- Closes the gear room on the side of a robot's wrist, keeping grease in and dust and spatter out (IP65).
- Seat: a flat milled ring on an aluminium casting, 164 mm across, round a 134 mm bore. The casting can be tapped 10 mm deep there. On one side, where more gears run under the seat, that is the whole wall, and holes open into the greased room.
- Inside, a gear turns on the bore's axis. The highest point, its screw's head, lies 7.6 mm below the seat.
- Hoses may lie against the outside, so it should be low and smooth.
- The room is filled with grease through other ports, and warms in use.
- Comes off only for repairs, and must go back on without adjustment.
- 300 robots a year, one each.

A radial seal suits a cover that has to go back on without adjustment, because the squeeze then doesn't depend on how tight the screws are. A 5 mm pilot, 133.84 mm across, enters the bore and carries an O-ring of 1.5 mm cord. Its groove is 131.5 mm across, which leaves 1.25 mm for the cord. The pilot ends 2.6 mm above the turning screw head.

The rim is 160 mm across and 4 mm thick. Twelve M5 button screws on a 145 mm circle stand 38 mm apart; their low, round heads suit hoses that lie on them. Two of them stand over the gears beside the bore, where their holes open into the grease and bypass the O-ring, so the screws are set with thread-locker, which also seals their threads.

The disc is left solid, 9 mm thick in the middle, and weighs about 0.4 kg in 6061. It is turned from a slice of bar, so pilot and groove share one axis, then drilled, and painted on the outside only. Pilot, groove and the rim's underside are masked, as a coat of 0.08 mm would take up all the pilot's play in the bore.

The part in CadQuery (millimetres):

```python
"""Bend cover."""

import cadquery as cq

EASY = 0.16
LEAD_IN = 0.5  # chamfer of seats, pilots and turned edges
CLEARANCE = 5.5

D, BORE, THICK = 160, 134, 4
BOLT_CIRCLE, BOLT_COUNT, BOLT_START = 145, 12, 15


def ring_groove(d, z, cord):
    """The step of an O-ring's groove in a pilot that enters a bore of diameter d: the cord is squeezed by about a fifth, here by a sixth, as the groove is rounded to half a millimetre."""
    return round(2 * (d - 1.6 * cord)) / 2, z - 0.75 * cord, z + 0.75 * cord


def sealed_pilot(d, long, groove):
    """A pilot under z = 0, with its O-ring's groove."""
    across, z0, z1 = groove
    ring = cq.Workplane("XY", origin=(0, 0, z0)).circle(d / 2 + 1).circle(across / 2).extrude(z1 - z0)
    return (
        cq.Workplane("XY")
        .circle(d / 2)
        .extrude(-long)
        .faces("<Z")
        .edges()
        .chamfer(LEAD_IN)
        .cut(ring)
    )


RING_Z, RING_CORD, PILOT = -2, 1.5, 5

result = (
    cq.Workplane("XY")
    .circle(D / 2)
    .extrude(THICK)
    .edges("%CIRCLE")
    .chamfer(LEAD_IN)
    .union(sealed_pilot(BORE - EASY, PILOT, ring_groove(BORE, RING_Z, RING_CORD)))
    .copyWorkplane(cq.Workplane("XY", origin=(0, 0, THICK)))
    .polarArray(BOLT_CIRCLE / 2, BOLT_START, 360, BOLT_COUNT)
    .hole(CLEARANCE)
)
```
